A relay coil takes about 17 mA at 24 V DC. This conductor links one coil contact to the circuit board on the far side of a dividing plate.

In mm, with the contact's seat as datum, x inward towards the board's hole, z up, and y from the pin row's middle plane towards the board: the seat at (0, 0) faces up and is 2.4 wide, and a spring contact will be fixed to it. The hole's centre is at x 3.7, z −4.7, diameter 1.5, with the board's faces at y 7.65 and 8.45. The bar's own space runs from y −2.55 to 2.55. A plate from there to y 4.95 has a 2.1 hole in line. The relay's pins push down on the contact with a few newtons at each insertion. Make 300,000 a year.

Current decides nothing here: 17 mA would pass through a hair. What matters is a firm seat and a pin that finds its hole when the plate and board come down over it.

I stamp the bar from 0.8 mm copper and tin it for soldering. It is a small L-shaped frame, 2.4 mm wide, lying on the side of its space away from the board. From each end a tab bends up towards the board, with a 0.7 mm inside radius.

One tab is the contact's seat, 4.9 mm high measured over the frame, which fills the 5.1 mm space with 0.1 mm of play at each face. The other stands 11.8 mm high. It keeps its full width for the first 3.9 mm and then narrows to 1.0 mm, so it passes the plate and enters the board's hole with its 1.28 mm diagonal. It ends 0.9 mm beyond the board, with rounded corners.

The part in CadQuery (millimetres):

```python
"""Coil bar. The seat's centre is at x 15, z 62.7, and the board's hole lies towards -x. y is the brief's, but BOARD_Y counts from midway between the two pin rows."""

from math import cos, radians
import cadquery as cq

WIDTH = 14
WALL = 0.7
ROW = 3.75  # relay pins and terminals stand in two rows 7.5 apart
FACE = WIDTH / 2
INSIDE = FACE - WALL
LAYER = 2 * (INSIDE - ROW)
PLAY = 0.1
BAY_X = -11.7
BAY_Z = 70.6
BAY_WALL = 0.9
BAY_UNDER = BAY_Z - BAY_WALL
PITCH = 5
BAR_T, BAR_W, BAR_R, BAR_CORNER = 0.8, 2.4, 0.7, 0.4
BEND, TAB_H = BAR_R + BAR_T, LAYER - 2 * PLAY
SPRING_H = 6.7
SEAT_Z = BAY_UNDER - 0.3 - SPRING_H
BOARD_Y = 3.9
BOARD_T = 0.8
PIN_TIP = BOARD_Y + BOARD_T + 0.9

EDGE = BAR_W / 2
SEAT_TAB = [(-EDGE, BEND), (EDGE, BEND), (EDGE, TAB_H), (-EDGE, TAB_H)]
STUB = 2.6


def solder_tab():
    """The outline of the pin that reaches from the frame through the board."""
    shoulder, tip = 4.1, PIN_TIP + ROW + TAB_H / 2
    half = [(EDGE, BEND), (EDGE, shoulder - 0.2), (0.5, shoulder), (0.5, tip)]
    return half + [(-u, v) for u, v in reversed(half)]


def bent_tab(plane, outline, corner):
    """A tab with its bend, the outer face of the tab on the plane."""
    c = cos(radians(45))
    bend = (
        cq.Workplane("YZ")
        .moveTo(0, -BEND)
        .threePointArc((BEND * (1 - c), -BEND * (1 - c)), (BEND, 0))
        .lineTo(BEND, -BAR_T)
        .threePointArc((BEND - BAR_R * c, -BEND + BAR_R * c), (BAR_T, -BEND))
        .close()
        .extrude(EDGE, both=True)
    )
    tab = (
        cq.Workplane("XY")
        .polyline(outline)
        .close()
        .extrude(-BAR_T)
        .edges("|Z")
        .edges(">Y")
        .fillet(corner)
    )
    return cq.Workplane(obj=bend.union(tab).val().moved(cq.Location(plane)))


X_COIL = BAY_X + 1.7 + 5 * PITCH
TOP, COIL_RUN = SEAT_Z - BEND, 58
COIL_END = X_COIL - STUB
BACK = -TAB_H / 2

frame = (
    cq.Workplane("XZ", origin=(0, BACK, 0))
    .polyline([
        (COIL_END, COIL_RUN - EDGE),
        (X_COIL + EDGE, COIL_RUN - EDGE),
        (X_COIL + EDGE, TOP),
        (X_COIL - EDGE, TOP),
        (X_COIL - EDGE, COIL_RUN + EDGE),
        (COIL_END, COIL_RUN + EDGE),
    ])
    .close()
    .extrude(-BAR_T)
    .edges("|Y")
    .edges(cq.selectors.BoxSelector((X_COIL - 2, -FACE, COIL_RUN - 2), (X_COIL + 2, FACE, COIL_RUN + 2)))
    .fillet(BAR_CORNER)
)

seat = bent_tab(
    cq.Plane(origin=(X_COIL, BACK, SEAT_Z), xDir=(1, 0, 0), normal=(0, 0, 1)),
    SEAT_TAB,
    BAR_CORNER,
)
pin = bent_tab(
    cq.Plane(origin=(COIL_END - BEND, BACK, COIL_RUN), xDir=(0, 0, 1), normal=(-1, 0, 0)),
    solder_tab(),
    0.3,
)

result = frame.union(seat).union(pin)
```
